- Stops splashes from two pressurised hose joints on top of a small waste-filter block, and lets the user see a leak.
- Datum, mm: the middle of the block; z from the bench.
- The block is 76 (x) × 54 (y), from z = 6 to 36, with upright corners of R4.
- It has two pilot holes for 4.2 mm tapping screws in its face at x = +38, at y = ±12, z = 14.
- The joints sit on the top face at (−28, −14) and (−8, −14). A filter cartridge rises from the second to z = 94.
- The −x side faces a reactor housing and can stay open. The housing curves away toward the front: at y = −27 it stands at x = −45 at z = 77, at x = −51 at z = 36, and further off below. The front and the +x side face the user and the bench, the rear a leg of the cabinet.
- The first joint's hose comes in over the rear at z = 88.
- Outer limits: x = +45, y = ±35.
- DMF and piperidine.
- Yearly need: 300.

The guard must be clear and survive DMF. That rules out acrylic and polycarbonate, which DMF attacks, so I use clarified PP, 3 mm thick. It is laser cut flat and bent hot over a form, which needs little tooling.

- Two bends make a U round the front, the +x side and the rear. Their 4 mm inside radius follows the block's corners.
- The front wall runs on past the first joint to x = −42 at the top and, with its end cut on a slant, to x = −48 at z = 36, then straight down. If it ended at x = −34 like the rear wall, only 6 mm past that joint, it would leave 11 mm or more to the housing, and a jet from the joint could pass there and hit someone in front of the reactor. The slanted end still clears the housing by over 2 mm; an end cut straight at −42 would leave 9 mm open at the joint's foot.
- The +x face lies flat on the block. Front and rear stand 0.3 mm clear, so a bend that closes slightly still goes on.
- It runs from z = 6 to 77, which puts 41 mm of wall above the block's top. The cartridge's top stays out in the open, so its upper hose can be reached; a leak there is not screened.
- Two 4.5 mm holes take the screws. Removing them frees the guard for cleaning.

The model, in OpenSCAD:

```openscad
// Splash guard.

$fn = 96;

BOTH = [-1, 1];
CLEAR_4 = 4.5;
STAND = [76, 54, 30];
STAND_FOOT = 6;
STAND_R = 4;
GUARD_T = 3;
GUARD_TOP = 77;
GUARD_END = [-48, -42];  // x of the front wall's end, up to the block's top and at the guard's top; the slant follows the reactor's housing
GUARD_BOLT_Y = 12;
GUARD_BOLT_Z = 14;

eps = 0.01;
x = STAND[0] / 2;
y = STAND[1] / 2 + 0.3;

// The stand's outline, grown by a wall, with its right corners rounded.
module outline(left, grow = 0) {
    hull() {
        for (s = BOTH)
            translate([x - STAND_R, s * (y - STAND_R)])
                circle(r = STAND_R + grow);
        translate([left, -y - grow])
            square([1, 2 * (y + grow)]);
    }
}

// The section of bent sheet: a short back wall, the right side and a long front wall.
module section() {
    difference() {
        outline(GUARD_END[0], GUARD_T);
        outline(GUARD_END[0] - eps);
        translate([GUARD_END[0] - eps, 0])
            square([STAND_R - x - GUARD_END[0] + eps, y + GUARD_T + eps]);
    }
}

// The slanted end of the front wall.
module slant() {
    rotate([90, 0, 0])
        linear_extrude(height = STAND[1])
            polygon([
                [GUARD_END[0], STAND_FOOT + STAND[2]],
                [GUARD_END[1], GUARD_TOP],
                [GUARD_END[1], GUARD_TOP + eps],
                [GUARD_END[0] - eps, GUARD_TOP + eps],
                [GUARD_END[0] - eps, STAND_FOOT + STAND[2]]
            ]);
}

module splash_guard() {
    difference() {
        translate([0, 0, STAND_FOOT])
            linear_extrude(height = GUARD_TOP - STAND_FOOT)
                section();
        slant();
        for (s = BOTH)
            translate([x - eps, s * GUARD_BOLT_Y, GUARD_BOLT_Z])
                rotate([0, 90, 0])
                    cylinder(d = CLEAR_4, h = GUARD_T + 2 * eps);
    }
}

splash_guard();
```
